Four of these uprights, 160 a year, carry the roof of a guarded robot cell, and with it a robot that shakes the roof sideways with 240 N. The roof may sway by no more than 0.25 mm. Heights count from the post's foot, which is welded to a 135 mm square plate; a cap closes the top at 2,000. On one face, 80 mm square rails are welded on with their centres at 1,010 and 1,960; on the face beside it, others at 40 and 1,960. A lead of 4 mm runs inside the rail at 1,010, through the post and into the rail at 1,960 on the same face. An M24 levelling stem rises 75 mm into the post on its axis. The hall is dry, and the surface is wiped by hand.

Sway decides the section. Each post takes 60 N. Between the centres of its lowest and highest rails, 1,920 apart, an 80 x 80 x 4 tube (I = 1.13 million mm⁴) itself bends by 60 x 1920³ / (12 x 210,000 x 1.13e6) = 0.15 mm. The rails, of the same tube and 1,480 long between post centres, give too: the post's end moment of 60 x 1920 / 2 = 57,600 N mm turns their ends by 57,600 x 1480 / (6 x 210,000 x 1.13e6) = 0.00006 rad, which at the top adds 0.00006 x 1920 / 2 = 0.06 mm. At the foot the 25 mm base plate helps the rail and about halves that, to 0.03 mm. The sum, 0.24 mm, keeps the limit with almost nothing to spare, so the first frame's sway must be measured under 240 N before more are welded. A 60 x 3 tube would itself bend by 0.5 mm, twice the limit. The 80 mm width also matches the rails, so they meet face to face for welding.

S235 tube is sawn to 2,000, welds readily and is powder-coated afterwards. All openings lie in one wall, so one set-up mills them. Two 40 mm holes at 1,010 and 1,960 open into the rails' hollow ends and let the lead turn the corner inside the steel. A window of 55 x 64 at the foot opens onto the levelling stem. The outer edges of both sawn ends are broken by 0.3 mm.

The model, in CadQuery:

```python
"""Post."""

import cadquery as cq

EDGE_BREAK = 0.3  # on cut edges that a hand or a lead meets; where a chamfer mill takes it off, it is left undrawn
TUBE = 80
TUBE_WALL = 4
TUBE_R = 6
BASE_T = 25
BASE_Z = 105
SHOE_T = 10
POST_Z = BASE_Z + BASE_T + SHOE_T
POST_L = 2000
ROOF_Z = POST_Z + POST_L
MID_Z = 1150
HEAD_Z = ROOF_Z - TUBE / 2
POST_WINDOW, POST_WINDOW_Z, CUT_R = (55, 64), 44, 5
POST_WAY = 40


def rounded_bar(size, r, length):
    return cq.Workplane("XY").rect(size, size).extrude(length).edges("|Z").fillet(r)


def deburr(bar):
    """Breaks the outer edge of both ends of a tube as sawn."""
    return bar.faces("|Z").edges().chamfer(EDGE_BREAK)


post = deburr(rounded_bar(TUBE, TUBE_R, POST_L)).cut(
    rounded_bar(TUBE - 2 * TUBE_WALL, TUBE_R - TUBE_WALL, POST_L)
)

front = cq.Workplane("XZ", origin=(0, -TUBE / 2, 0))
window = (
    front.center(0, POST_WINDOW_Z)
    .rect(*POST_WINDOW)
    .extrude(-TUBE_WALL)
    .edges("|Y")
    .fillet(CUT_R)
)
ways = (
    cq.Workplane("XZ", origin=(0, -TUBE / 2, 0))
    .pushPoints([(0, z - POST_Z) for z in (MID_Z, HEAD_Z)])
    .circle(POST_WAY / 2)
    .extrude(-TUBE_WALL)
)

result = post.cut(window).cut(ways)
```
